Could you draw the right-hand end of a machine hood? It's 100 a year, and it closes a folded shell and gets welded to it. Take the lower rear corner as datum, with f forward and u up.

The shell's section runs up the rear to u 617, along the top to f 392, down a 43 mm bevel to f 435, then straight down the front to u 342. Its floor starts at u 0. A moving cable chain swings out through this end, between f 261 and 303 and from u 150 to 320, and must not touch. The shell's inner wall behind the chain stands at f 242. Below the chain a beam cover comes through: the end must close it up to its inside faces at f 305 and u 147.

The hood needs passive air exchange, but drips from above must stay out. Behind the sheet, the space above u 154 is free. A rack of full paste pots, about 27 kg, hangs on the shell's rear, centred 100 mm behind it. The shell is screwed to a beam whose rear face is at f 130, and its ends keep it square.

The outline follows the shell, apart from a notch for the chain. The notch is open to the front, from u 147 to 342 and back to f 242. That leaves 19 mm behind the chain and 22 mm above it. Under the notch an ear runs forward to f 305 and closes the beam cover; a 2 mm chamfer clears the cover's inside bend.

For air I press eight louvres, each 76 × 14 mm and 6 mm high, open along the lower edge so that drips run over them. They stand in one column at 30.5 mm pitch, with centres from u 157 up, so only the lowest one's edge is covered from behind.

The louvres settle the process. A laser would cut the outline but could not form them, so the whole blank is punched and louvred on a turret press with standard tools, in one clamping. At this volume a dedicated press tool would not pay. The sheet is 2 mm DC01, stiff when handled and easy to weld at the shell's edges. Even if this end held the whole rack, 265 N at 230 mm from the beam is 61 N m, and the 617 × 2 mm section would see only 0.5 MPa.

CAD program (CadQuery, mm):

```python
"""Right hood side, laid flat: x = 470 - f, y = 933 + u, and z points outward from the inner face."""

import cadquery as cq

SHEET = 2
BRIDGE_Z = 933
HOOD_Y0 = 35
HOOD_Y1 = 470
HOOD_Z0 = 1275
HOOD_Z1 = 1550
HOOD_BEVEL = 43
WALL_Y = 228
HOOD_LINE = [(HOOD_Y1, HOOD_Z1), (HOOD_Y0 + HOOD_BEVEL, HOOD_Z1), (HOOD_Y0, HOOD_Z1 - HOOD_BEVEL), (HOOD_Y0, HOOD_Z0)]
LOUVRE, LOUVRES = (76, 14, 6), [(299, 1090 + 30.5 * k) for k in range(8)]
COVER_Y = 163
COVER_Z = 1082


def louvre():
    """One pressed louvre, open along its lower edge."""
    length, width, height = LOUVRE
    section = (
        cq.Workplane("YZ")
        .polyline([(-width / 2, 0), (width / 2, 0), (-width / 2, height)])
        .close()
        .extrude(length / 2, both=True)
    )
    front = (
        cq.Workplane("XZ")
        .polyline([(-length / 2, 0), (length / 2, 0), (length / 2 - height, height), (height - length / 2, height)])
        .close()
        .extrude(width / 2, both=True)
    )
    return section.intersect(front)


def hood_side_outline():
    """The outline of this end, whose ear closes the beam cover."""
    ear = COVER_Z - SHEET
    foot = [(WALL_Y, ear), (COVER_Y + SHEET + 2, ear), (COVER_Y + SHEET, ear - 2), (COVER_Y + SHEET, BRIDGE_Z)]
    return [*HOOD_LINE, (WALL_Y, HOOD_Z0), *foot, (HOOD_Y1, BRIDGE_Z)]


form = louvre().val()
louvres = cq.Workplane("XY").pushPoints(LOUVRES).eachpoint(lambda loc: form.moved(loc))

result = (
    cq.Workplane("XY")
    .polyline(hood_side_outline())
    .close()
    .extrude(SHEET)
    .union(louvres.translate((0, 0, SHEET)))
    .cut(louvres)
)
```
